One block drives both plungers of a syringe pump. Please design it for 300 a year.

Datum: the deck under the screw's axis, at the block's mid-length; x along the travel, z up. It rides on two carriages at y ±48, 20 wide, 28.5 long with seals, tops at z 10, each with four M3 threads 3 deep at x ±5 and ±7.5 across. An M8 screw runs along x at z 24 through a bronze barrel nut, which stands upright, 15.88 across and 12 high, and must stay free to rise and swivel. The nut needs fresh grease now and then without dismantling.

Thumb plates bear on the block at y ±36, z 34, with 147 N each or on one side only; a stall gives 450 N in all. Parked clamp jaws hang over the path at z 39.5. The fixed blocks at either end stand 152 apart, and the travel must be at least 105.

Travel sets the length. At 29.5 mm the block just covers the carriages and leaves 152 − 29.5 = 122.5 mm. It is 126 mm wide, to reach past both carriages, and its top at z 38.5 passes 1 mm under a parked jaw. It is milled from 6061 bar and anodised.

The carriage seats are 20.5 mm wide, 0.25 mm clear each side, so the block can settle on the screw before it is tightened. Eight M3 x 25 screws come from above, with heads sunk in 6 mm bores, and reach 2.5 mm into the carriages' threads.

The nut stands in a 16 mm bore, open below, with 0.5 mm free above it. The screw passes through a 9 mm hole, so only the nut touches it.

A dip in the top, 50 mm wide and 4 mm deep, has an M4 hole, drawn plain at 4 mm, down to the nut for grease, and an M4 x 4 button-head screw plugs it.

CAD program (OpenSCAD, mm):

```openscad
// Pusher.

$fn = 96;

M3_CLEAR = 3.4;
AXIS_H = 24;
EDGE = 0.3;
UPRIGHT_R = 0.5;
PUSHER_W = 29.5;
PUSHER_L = 126;
PUSHER_Z = 2.5;
PUSHER_H = 38.5;
DIP_W = 50;
DIP_DEEP = 4;
DIP_R = 3;
CARRIAGE_PLAY = 0.25;
HEAD_BORE = 6;
PUSHER_SCREW_L = 25;
CARRIAGE_GRIP = 2.5;
NUT_D = 16;
NUT_L = 12;
NUT_FLOAT = 0.5;
SCREW_CLEAR = 9;
PLUG_D = 4;
NUT_ROOF = AXIS_H + NUT_L / 2 + NUT_FLOAT;
RAIL_Y = 48;
CARRIAGE_W = 20;
CARRIAGE_H = 10;
CARRIAGE_HOLES = [for (x = [-5, 5], y = [-7.5, 7.5]) [x, y]];
PUSHER_SCREWS = [for (rail = [-RAIL_Y, RAIL_Y], p = CARRIAGE_HOLES) [p.x, p.y + rail]];
PUSHER_SCREW_Z = CARRIAGE_H - CARRIAGE_GRIP + PUSHER_SCREW_L;
eps = 0.01;

// block with rounded uprights and chamfered top and bottom edges
module block() {
    height = PUSHER_H - PUSHER_Z;
    hull()
        for (x = [-1, 1], y = [-1, 1])
            translate([x * (PUSHER_W / 2 - UPRIGHT_R), y * (PUSHER_L / 2 - UPRIGHT_R), PUSHER_Z]) {
                cylinder(r = UPRIGHT_R - EDGE, h = height);
                translate([0, 0, EDGE])
                    cylinder(r = UPRIGHT_R, h = height - 2 * EDGE);
            }
}

// dip in the top, its upper corners rounded; drawn in the YZ plane
module dip() {
    translate([-DIP_W / 2, PUSHER_H - DIP_DEEP])
        square([DIP_W, 2 * DIP_DEEP]);
    for (side = [0, 1])
        mirror([side, 0])
            difference() {
                translate([DIP_W / 2 - eps, PUSHER_H - DIP_R])
                    square([DIP_R + eps, DIP_R + eps]);
                translate([DIP_W / 2 + DIP_R, PUSHER_H - DIP_R])
                    circle(DIP_R);
            }
}

// seats of the size 9 carriages; drawn in the YZ plane
module seats() {
    for (y = [-RAIL_Y, RAIL_Y])
        translate([y, 0])
            square([CARRIAGE_W + 2 * CARRIAGE_PLAY, 2 * CARRIAGE_H], center = true);
}

module screw_hole() {
    cylinder(d = M3_CLEAR, h = PUSHER_H);
    translate([0, 0, PUSHER_SCREW_Z])
        cylinder(d = HEAD_BORE, h = PUSHER_H - PUSHER_SCREW_Z + eps);
}

difference() {
    block();
    rotate([90, 0, 90])
        linear_extrude(2 * PUSHER_W, center = true) {
            dip();
            seats();
        }
    for (p = PUSHER_SCREWS)
        translate(p)
            screw_hole();
    translate([0, 0, AXIS_H])
        rotate([90, 0, 90])
            cylinder(d = SCREW_CLEAR, h = 2 * PUSHER_W, center = true);
    cylinder(d = NUT_D, h = NUT_ROOF);
    cylinder(d = PLUG_D, h = PUSHER_H);
}
```
